A robot car's wheel is pushed on a standard shaft end, 5.4 mm across with flats 3.5 apart, that reaches 17.9 mm from the gearbox's middle; this part is that end, 80,000 times a year. It is driven by a steel pin, 3 mm round up to 8 mm from the middle, then 1.8 mm square with corners on 2.3 mm up to 15 mm, its last 0.6 mm tapered. The pin is already in place when the part is pressed on, without glue. A free-running gear's flat side is at 0.8 mm, the housing's thrust face at 6.15 and its 5.55 mm bore runs out to 9.4; a gear 16 mm across turns 11 mm to the side, between 1.9 and 4.5 mm. The wheel's middle is at 29 mm and takes 2.6 N upward and 1.5 N sideways at 32.5 mm radius. Torque reaches 0.11 N m. The shaft end has a 1.5 mm hole.

The wheel bends the joint by 2.6 x 19.6 + 1.5 x 32.5 = 100 N mm at the housing's face, so I want a long grip on the pin. A hub reaches in to 0.95 mm, and the socket grips the round from 2.45 to 8 mm and the square beyond. The hub is 5.2 mm across at most, 0.4 clear of the gear beside it.

Pressing on has one trap: if the round grips before the square has entered, the flats can't line up. A lead-in 1.5 mm long at the mouth puts 0.9 mm of full square into its socket first. Two crush ribs then keep the square tight.

A flange 7 mm across takes the thrust, with 0.15 mm of play to the housing. The part is moulded in acetal, which runs well in a greased plain bore.

The part in FreeCAD (millimetres):

```python
"""Wheel stub."""

import math
import FreeCAD as App
import Part
from FreeCAD import Vector

DRAFT = 1
LEAD_IN = 0.3
GRIP, PIN_GRIP = 0.02, 0.04  # interference on the plain faces of a press fit; on the output pin's round
CRUSH, CRUSH_R = 0.2, 0.2  # interference over its crush ribs, which still grip where the bore comes out 0.1 large, and their radius
BOX_T = 18.8
STUB_LAND_Z = 6.15
END_PLAY = 0.15  # at each thrust face
SECOND_WHEEL = (-0.8, 0.8)
AXLE_HUB_D = 5.2
STUB_LEAD_IN = 1.5  # so long that the pin's square has entered before its round grips
FLANGE_D, FLANGE_T = 7, 1
PIN_D, PIN_ROUND_L, PIN_L, PIN_EDGE = 3, 16, 30, 0.15  # output pin: its round carries the second gear and the wheel's bending
SQUARE, SQUARE_CORNERS = 1.8, 2.3  # its square ends carry the torque from the output gear to the stub
SOCKET_SPARE = 0.3  # beyond the pin's tips, so that its shoulders are the stops
SHAFT_D, SHAFT_FLATS, SHAFT_L, SHAFT_HOLE_D = 5.4, 3.5, 8.5, 1.5
SHAFT_END = BOX_T / 2 + SHAFT_L
STUB_THRUST_Z = STUB_LAND_Z - END_PLAY
SOCKET_END = PIN_L / 2 + SOCKET_SPARE


def rise(length, degrees=DRAFT):
    return length * math.tan(math.radians(degrees))


def two_flats(diameter, flats, z):
    r, y = diameter / 2, flats / 2
    x = math.sqrt(r**2 - y**2)
    outline = Part.Wire([
        Part.LineSegment(Vector(-x, -y, z), Vector(x, -y, z)).toShape(),
        Part.Arc(Vector(x, -y, z), Vector(r, 0, z), Vector(x, y, z)).toShape(),
        Part.LineSegment(Vector(x, y, z), Vector(-x, y, z)).toShape(),
        Part.Arc(Vector(-x, y, z), Vector(-r, 0, z), Vector(-x, -y, z)).toShape(),
    ])
    return Part.Face(outline)


def rib_centre(shaft):
    """How far from the middle of a shaft of this size a crush rib has its centre."""
    return (shaft - CRUSH) / 2 + CRUSH_R


def shaft_end(thrust_z):
    """Journal and the TT gearmotor's two-flat end."""
    journal_end = BOX_T / 2 + LEAD_IN
    journal = Part.makeCylinder(SHAFT_D / 2, journal_end - thrust_z, Vector(0, 0, thrust_z))
    end = two_flats(SHAFT_D, SHAFT_FLATS, journal_end).extrude(Vector(0, 0, SHAFT_END - journal_end))
    tip_edges = [e for e in end.Edges if e.CenterOfMass.z > SHAFT_END - 0.001]
    end = end.makeChamfer(LEAD_IN, tip_edges)
    return journal.fuse(end).removeSplitter()


def pin_socket(mouth, lead_in=LEAD_IN):
    """The room for an end of the output pin. The end enters before the round grips, and the pin's shoulder stops on the step between them."""
    step, radius = PIN_ROUND_L / 2, (PIN_D - PIN_GRIP) / 2
    side, depth = SQUARE - GRIP, SOCKET_END - step
    square = Part.makeBox(side, side, depth, Vector(-side / 2, -side / 2, step))
    square = square.common(Part.makeCylinder(SQUARE_CORNERS / 2, depth, Vector(0, 0, step)))
    for x in (-rib_centre(SQUARE), rib_centre(SQUARE)):  # crush ribs, on the sides where the wall is thick
        square = square.cut(Part.makeCylinder(CRUSH_R, depth, Vector(x, 0, step)))
    profile = Part.makePolygon([
        Vector(0, 0, mouth),
        Vector(radius + LEAD_IN, 0, mouth),
        Vector(radius, 0, mouth + lead_in),
        Vector(radius, 0, step - PIN_EDGE),
        Vector(PIN_D / 2 - PIN_EDGE, 0, step),
        Vector(0, 0, step),
        Vector(0, 0, mouth),
    ])
    pin_round = Part.Face(profile).revolve(Vector(0, 0, 0), Vector(0, 0, 1), 360)
    # the hole in the shaft's end
    hole = Part.makeCylinder(SHAFT_HOLE_D / 2, SHAFT_END - SOCKET_END, Vector(0, 0, SOCKET_END))
    return pin_round.multiFuse([square, hole])


mouth = END_PLAY - SECOND_WHEEL[0]
hub_l = STUB_THRUST_Z - FLANGE_T - mouth
# thrust flange
flange = Part.makeCylinder(FLANGE_D / 2, FLANGE_T, Vector(0, 0, STUB_THRUST_Z - FLANGE_T))
# the hub reaches in to the second gear, so that the wheel bends a long socket
hub = Part.makeCone(AXLE_HUB_D / 2 - rise(hub_l), AXLE_HUB_D / 2, hub_l, Vector(0, 0, mouth))
stub = flange.multiFuse([hub, shaft_end(STUB_THRUST_Z)]).removeSplitter()
stub = stub.cut(pin_socket(mouth, STUB_LEAD_IN))

result = stub
Part.show(result)
```
